Rain must not get through the 2 mm gap between two flat deck covers on a carrier. Below the gap lies a flat strip reaching 30 mm to front and back, and 256 mm to each side of the centreline; from 23 mm behind the gap it narrows to 184 mm each side. Round spacers, 10 mm across, hold the covers exactly 3 mm above it. Four stand 21 mm in front of the gap, at 78 and 234 mm each side, and four 21 mm behind, at 57 and 171.

Another seal of the same squeezed height runs round the opening and begins 1 mm outside the strip's side edges and its step. The two must join without a leak. The covers come off for service; 200 a year.

The spacers fix the squeezed height at 3 mm, so the free thickness sets the pressure. I take 4.5 mm closed-cell foam, squeezed by a third: enough to follow slightly uneven sheet, and gentle enough for thin covers to stay flat. Closed cells don't soak up water, and the foam springs back when a cover is lifted.

The strip is 60 mm from front to back and covers the whole land on both sides of the gap. Its ends reach 257.5 mm from the centreline, half a millimetre past the start of the neighbouring seal, so the two foams press edge to edge and no channel is left. The step behind the gap gets the same overlap.

The holes are 9.6 mm for 10 mm spacers, so the foam grips them and they don't fall out while the cover is off. It is laser-cut from sheet, without a cutting die.

CAD program (CadQuery, mm):

```python
"""Bridge gasket. Its ends press on the deck's gasket.

x runs from the centreline and y to the back, with the middle of the gap at y = 352; the foam lies on the strip at z = 0.
"""

import cadquery as cq

GASKET = 4.5
SPACER_D = 10
GASKET_HOLE = SPACER_D - 0.4
HULL_X = 295
LAP = 17
HATCH_W = 452
DECK_X, DECK_NEAR, DECK_STEP, DECK_TONGUE_X, DECK_FAR = 274, -50, 393, 202, 470
DECK_NOTCH = 6
SEAM_Y = 352
SEAM_SCREW_Y = 21
BRIDGE_W = 60
SEAM_SCREWS = [(x, SEAM_Y - SEAM_SCREW_Y) for x in (-234, -78, 78, 234)]
BRIDGE_SCREWS = [(x, SEAM_Y + SEAM_SCREW_Y) for x in (-171, -57, 57, 171)]


def deck_outline(inset=0):
    corners = [(HATCH_W / 2, DECK_NEAR), (HATCH_W / 2, DECK_NOTCH), (DECK_X, DECK_NOTCH), (DECK_X, DECK_STEP), (DECK_TONGUE_X, DECK_STEP), (DECK_TONGUE_X, DECK_FAR)]
    half = [(x - inset, y + inset if y < SEAM_Y else y - inset) for x, y in corners]
    return half + [(-x, y) for x, y in half[::-1]]


inset = LAP - 0.5
hole = GASKET_HOLE
thickness = GASKET

band = (
    cq.Workplane("XY")
    .center(0, SEAM_Y)
    .rect(2 * HULL_X, BRIDGE_W)
    .extrude(thickness)
)

strip = (
    cq.Workplane("XY")
    .polyline(deck_outline(inset))
    .close()
    .extrude(thickness)
    .edges("|Z")
    .fillet(8)
    .intersect(band)
)

screw_holes = (
    cq.Workplane("XY")
    .pushPoints(SEAM_SCREWS + BRIDGE_SCREWS)
    .circle(hole / 2)
    .extrude(thickness)
)

result = strip.cut(screw_holes)
```
